Job: the fixed half of a spring-applied brake. It holds coil and springs, and pulls a steel armature back to release the shaft. z runs back from its pole face; angles run anticlockwise as seen from behind, from horizontal at the right, with 90° at the top.

- Armature: ring, 75 to 144 mm, 0.25 mm off the pole face when closed.
- Six springs, 9 mm across, each 192 N at 16.25 mm long, push on the armature.
- Coil: potted ring 94.2 to 117.8 mm, 18 mm long; 530 ampere-turns at worst. Two 1.5 mm leads leave at the top.
- An end plate hangs on three M5 screws, 131 mm circle, at 34°, 154° and 274°.
- Rear bracket: seat at z 25 in a 144.1 mm bore; three M6 screws from behind, 131 mm circle, at -16°, 104° and 224°. Its bearing hub inside is 73 mm across.
- A 24 x 7 mm plug is bonded on top at z 4.
- Torque 50 N m. 4,000 a year.

The body is a magnetic circuit first, so it is mild steel, turned from hollow bar to 75 x 144 x 25 mm. The groove is turned too; pockets and threads are milled.

The coil's groove is 94 to 118 mm and 19 mm deep, so the coil lies 1 mm below the face. That leaves a 6 mm floor. To hold 1150 N the poles need about 2.2 mWb, which is 1.2 T in the floor at its inner edge, below saturation. Across 0.25 mm this takes some 260 ampere-turns of the 530 available; the rest covers the steel and wear.

The springs go in the wider outer pole, on the screws' 131 mm circle, in the gaps between the M5 threads. Their pockets are 9.5 mm across and 16 mm deep, which gives the fitted length, and leave 1.75 mm of wall each side.

M5 threads enter from the front and M6 from the rear, all blind. At the top a 6 mm hole lets the leads out, and a flat at 71.5 mm seats the plug.

The model, in FreeCAD:

```python
"""Magnet body."""

import math
import FreeCAD as App
import Part
from FreeCAD import Vector

LEAD_IN = 0.5
PITCH = {2.5: 0.45, 3: 0.5, 4: 0.7, 5: 0.8, 6: 1, 10: 1.5, 12: 1.75}
FLANGE_T = 20
FRAME_L = 153
REAR_AT = FLANGE_T + FRAME_L
REAR_FLOOR = 49
BRAKE_D = 144
BRAKE_BORE = 75
BODY_L = 25
BODY_AT = REAR_AT + REAR_FLOOR - BODY_L
COIL_GROOVE, COIL_GROOVE_DEPTH = (94, 118), 19
BRAKE_PCD = 131
BRAKE_SCREW_ANGLE = -16
BRAKE_THREAD_L = 13
SPACER_ANGLE = 34
SPACER_THREAD_L = 12.5
SPRING_POCKET_D, SPRING_POCKET_L = 9.5, 16
LEAD_HOLE_D, LEAD_HOLE_Z = 6, 15.5
BRAKE_PLUG, BRAKE_PLUG_AT, BRAKE_PLUG_SEAT, PLUG_SEAT_W = (24, 7, 5.5), 201, 71.5, 10  # both halves, mated; their place, measured from the motor's flange like BODY_AT; the height and width of their flat


def polar(r, angle):
    return r * math.cos(math.radians(angle)), r * math.sin(math.radians(angle))


def circle_of(pcd, count, first):
    return [polar(pcd / 2, first + 360 * k / count) for k in range(count)]


def slope(length, angle):
    return length * math.tan(math.radians(angle))


BRAKE_HOLES = circle_of(BRAKE_PCD, 3, BRAKE_SCREW_ANGLE)
SPACERS = circle_of(BRAKE_PCD, 3, SPACER_ANGLE)
SPRINGS = [p for k, p in enumerate(circle_of(BRAKE_PCD, 9, SPACER_ANGLE)) if k % 3]


def half_section(points):
    """The (radius, z) outline of a round piece."""
    corners = [Vector(r, 0, z) for r, z in points]
    return Part.Face(Part.makePolygon(corners + corners[:1]))


def ring_section(bore, outside, z0, z1, edge):
    """The section of a ring with its four edges chamfered."""
    a, b = bore / 2, outside / 2
    return half_section([(a + edge, z0), (b - edge, z0), (b, z0 + edge), (b, z1 - edge), (b - edge, z1), (a + edge, z1), (a, z1 - edge), (a, z0 + edge)])


def blind_holes(plane, places, d, depth):
    """Threads that run into the metal under a plane, each with the tap drill's hole beyond it."""
    core, floor = (d - PITCH[d]) / 2, depth + drill_past(d)
    section = half_section([(0, 1), (d / 2, 1), (d / 2, -depth), (core, -depth), (core, -floor), (0, -floor - slope(core, 20))])
    hole = section.revolve(Vector(0, 0, 0), Vector(0, 0, 1), 360)
    return [hole.transformed((plane * App.Placement(Vector(x, y, 0), App.Rotation())).toMatrix()) for x, y in places]


def drill_past(d):
    return round(1.5 * PITCH[d] + 0.1, 1)


def tube(outside, bore, length):
    return Part.makeCylinder(outside / 2, length).cut(Part.makeCylinder(bore / 2, length))


body = ring_section(BRAKE_BORE, BRAKE_D, 0, BODY_L, LEAD_IN).revolve(Vector(0, 0, 0), Vector(0, 0, 1), 360)
body = body.cut(tube(COIL_GROOVE[1], COIL_GROOVE[0], COIL_GROOVE_DEPTH))
for x, y in SPRINGS:
    body = body.cut(Part.makeCylinder(SPRING_POCKET_D / 2, SPRING_POCKET_L, Vector(x, y, 0)))

underside = App.Placement(Vector(0, 0, 0), App.Rotation(Vector(1, 0, 0), 180))
for hole in blind_holes(underside, [(x, -y) for x, y in SPACERS], 5, SPACER_THREAD_L):
    body = body.cut(hole)
top = App.Placement(Vector(0, 0, BODY_L), App.Rotation())
for hole in blind_holes(top, BRAKE_HOLES, 6, BRAKE_THREAD_L):
    body = body.cut(hole)

body = body.cut(Part.makeCylinder(LEAD_HOLE_D / 2, BRAKE_D / 4, Vector(0, COIL_GROOVE[1] / 2 - 2, LEAD_HOLE_Z), Vector(0, 1, 0)))
body = body.cut(Part.makeBox(BRAKE_PLUG[0], BRAKE_PLUG[2], PLUG_SEAT_W, Vector(-BRAKE_PLUG[0] / 2, BRAKE_PLUG_SEAT, BRAKE_PLUG_AT - BODY_AT - PLUG_SEAT_W / 2)))

result = body
Part.show(result)
```
